Punching a wire down must join it to a circuit board without stripping. Each wire needs one contact, 3.84 million a year.

Heights are from the board's top:
- Wire: solid copper of 0.40 to 0.64 mm in its insulation, pushed in from above until it rests on a plastic floor at 11 mm. The joint must grip by its own spring.
- Pocket: in a plastic block, open at the top at 17 mm, floor at 2.2 mm. The contact stands between two flats at 45° to the wire. They are 3.3 mm apart at the top and 3.07 mm at the floor. It is pressed in from above and must stay.
- Below the floor: a 1 mm hole, then a 1.4 mm solder hole in a 1.6 mm board.
- Current: 1.5 A.
- The top stays at least 2 mm below the pocket's mouth.

One flat fork does it all, with no bends, so a progressive die can blank it from 0.6 mm phosphor bronze. Tin plating helps the soldering and the joint.

The 45° position settles the slot. Square to the wire it would have to be under 0.4 mm, a weak punch for 0.6 mm strip. Turned, a 0.7 mm slot leaves 0.7 x cos 45° - 0.6 x sin 45° = 0.07 mm, and its edges cut into every wire in the range.

The slot ends 4.2 mm below the wire's floor, which gives the legs length to spring. They are 1.1 mm wide at the root, and the fork tapers from 2.9 to 2.3 mm across, so they can spread in the pocket. A mouth of 1.8 mm leads the wire in.

Barbs 3.25 mm across bite the flats. The tail is 0.7 x 0.6 mm and carries 1.5 / 0.42 = 3.6 A/mm². It measures 0.92 mm across its corners, so it passes the 1 mm hole below the pocket's floor. A tail 0.88 mm wide would measure 1.07 mm, 0.07 mm more than the hole, and its corners would shave the plastic.

The model, in CadQuery:

```python
"""IDC contact."""

import cadquery as cq

TAIL = 2.8  # length of solder tails, from the board's top
BLOCK_FLOOR = 2.2
IDC_T, IDC_W, IDC_TOP, IDC_TAIL_W, IDC_BARB_W, IDC_BARB_Z = 0.6, 2.9, 14.2, 0.7, 3.25, 3.2  # the tail's corners clear the block's 1 mm hole
FORK, FORK_TOP, FORK_END, FORK_MOUTH = 0.7, 13, 6.8, 1.8  # turned by 45 degrees, its edges leave 0.07 for a wire of 0.4 to 0.64, which its short legs strip and grip by their own spring
FORK_TIPS = 2.3  # the legs taper to this width, so that they have room to spread in the pocket


def both_sides(half):
    """Corners of the right half, continued round the left."""
    return half + [(-x, y) for x, y in reversed(half)]


def idc_outside():
    """Corners of the contact's right edge, from the tail up."""
    tail, leg = IDC_TAIL_W / 2, IDC_W / 2
    return [(tail / 2, -TAIL), (tail, 0.5 - TAIL), (tail, BLOCK_FLOOR), (leg, BLOCK_FLOOR),
            (IDC_BARB_W / 2, IDC_BARB_Z), (leg, IDC_BARB_Z), (leg, FORK_END), (FORK_TIPS / 2, IDC_TOP)]


def idc_fork():
    """Corners of the fork's right edge, from the bevelled mouth down to the slot's end."""
    return [(FORK_MOUTH / 2, IDC_TOP), (FORK / 2, FORK_TOP), (FORK / 2, FORK_END)]


contact = (
    cq.Workplane("XZ")
    .polyline(both_sides(idc_outside() + idc_fork()))
    .close()
    .extrude(IDC_T / 2, both=True)
    # round the corners at the slot's end
    .edges("|Y")
    .edges(cq.selectors.BoxSelector((-FORK / 2 - 0.1, -0.1, FORK_END - 0.1),
                                    (FORK / 2 + 0.1, 0.1, FORK_END + 0.1)))
    .fillet(0.3)
)

result = contact
```
